- Carries a servo motor's torque into the input hub of a cycloidal reducer, at the shoulder and at the elbow of a robot arm. One pinion must suit both.
- All distances are from the motor's face.
- Motor shaft: 19 mm, 35 mm long. Its key is 6 mm wide, stands 2.5 mm proud and lies from 9 to 28 mm. The shaft's end has an M6 thread, 16 mm deep.
- A lip seal for a 32 mm shaft runs on the pinion from 7 to 14 mm. Beyond it is grease.
- Reducer: its input hub has 17 internal teeth of module 1.25, from 55 to 67 mm. They slide over the pinion's teeth and turn with them, as a spline.
- Peak torque 18 N m, at most 4,000 rpm, reversing.
- Tooth flanks can't be ground after hardening.
- 600 a year.

The motor's shaft ends 20 mm short of the reducer's teeth, so the pinion is a hub with a long nose, 62 mm in all.

Even with all 18 N m on one tooth, the force of 1.7 kN bends a 12 mm face with about 380 MPa. Case-hardened 16MnCr5 bears that, and its hard surface also suits the seal. The blank is turned, the keyway slotted, the teeth hobbed and hardened, and the 19 mm bore and the seal's track on the hub are ground afterwards. The track is plunge-ground to Ra 0.2 to 0.8, since the fine spiral that turning leaves could pump grease past the lip.

The hub is 32 mm across to fit the seal, and starts 5 mm from the motor's face. Its bore is 30 mm deep, so its floor meets the shaft's end, and an M6 screw through the nose pulls the two together. A relief behind the keyway gives the slotting tool room to run out.

The 17 mm neck lies below the tooth roots of 18.1 mm, so the hob runs out freely.

CAD program (CadQuery, mm):

```python
"""Input pinion. The hub's end lies on z = 0, 5 mm from the motor's face, and the nose points to +z."""

import math
import cadquery as cq

KEY_WIDTH, KEY_DEPTH = 6, 2.8  # DIN 6885 for the 19 mm shaft: width, depth in the hub
LEAD = 0.5
MODULE, TEETH = 1.25, 17
THINNER = 0.05  # the teeth are cut thinner by so many modules, for backlash
TIP = MODULE * (TEETH + 2)
MOTOR_SHAFT = 19
PINION_HUB, PINION_HUB_L, PINION_BORE_L, PINION_RELIEF, PINION_NECK, PINION_FACE, PINION_L = 32, 33, 30, (26, 5), 17, 12, 62


def polar(r, angle):
    return r * math.cos(math.radians(angle)), r * math.sin(math.radians(angle))


def teeth(m, count, thinner, z, face):
    """Involute teeth of 20 degrees, one of them on +x."""
    pressure = math.radians(20)
    pitch = m * count / 2
    base, root, tip = pitch * math.cos(pressure), pitch - 1.25 * m, pitch + m

    def half(r):
        a = math.acos(min(base / r, 1))
        return math.degrees((math.pi / 2 - thinner) * m / (2 * pitch) + math.tan(pressure) - pressure - math.tan(a) + a)

    low = max(base, root + 0.3 * m)
    flank = [(r, half(r)) for r in (low, (low + tip) / 2, tip)]
    foot = (root, half(low) + math.degrees(0.25 * m / root))
    profile = cq.Workplane("XY", origin=(0, 0, z))
    for k in range(count):
        mid = 360 * k / count
        rise, fall = ([polar(r, mid + way * a) for r, a in (foot, *flank)] for way in (-1, 1))
        profile = profile.lineTo(*rise[0]) if k else profile.moveTo(*rise[0])
        profile = (
            profile.lineTo(*rise[1])
            .threePointArc(rise[2], rise[3])
            .threePointArc(polar(tip, mid), fall[3])
            .threePointArc(fall[2], fall[1])
            .lineTo(*fall[0])
        )
    return profile.close().extrude(face)


C = LEAD
r, (relief, wide) = MOTOR_SHAFT / 2, PINION_RELIEF

INPUT_PINION_BLANK = [
    (r + C, 0), (PINION_HUB / 2 - C, 0), (PINION_HUB / 2, C),
    (PINION_HUB / 2, PINION_HUB_L - 2), (PINION_HUB / 2 - 0.7, PINION_HUB_L), (PINION_NECK / 2, PINION_HUB_L),
    (PINION_NECK / 2, PINION_L - PINION_FACE), (TIP / 2, PINION_L - PINION_FACE), (TIP / 2, PINION_L - C), (TIP / 2 - C, PINION_L),
    (3.3, PINION_L), (3.3, PINION_BORE_L), (relief / 2, PINION_BORE_L), (relief / 2, PINION_BORE_L - wide),
    (r, PINION_BORE_L - wide), (r, C),
]

blank = cq.Workplane("XZ").polyline(INPUT_PINION_BLANK).close().revolve(360, (0, 0, 0), (0, 1, 0))

# The flanks are hobbed with backlash and run as hardened, where a gear shop would grind them
gaps = (
    cq.Workplane("XY", origin=(0, 0, PINION_L - PINION_FACE))
    .circle(TIP / 2 + 1)
    .extrude(PINION_FACE)
    .cut(teeth(MODULE, TEETH, THINNER, PINION_L - PINION_FACE, PINION_FACE))
)

keyway = cq.Workplane("XY").box(r + KEY_DEPTH, KEY_WIDTH, PINION_BORE_L - wide, centered=(False, True, False))

result = blank.cut(gaps).cut(keyway)
```
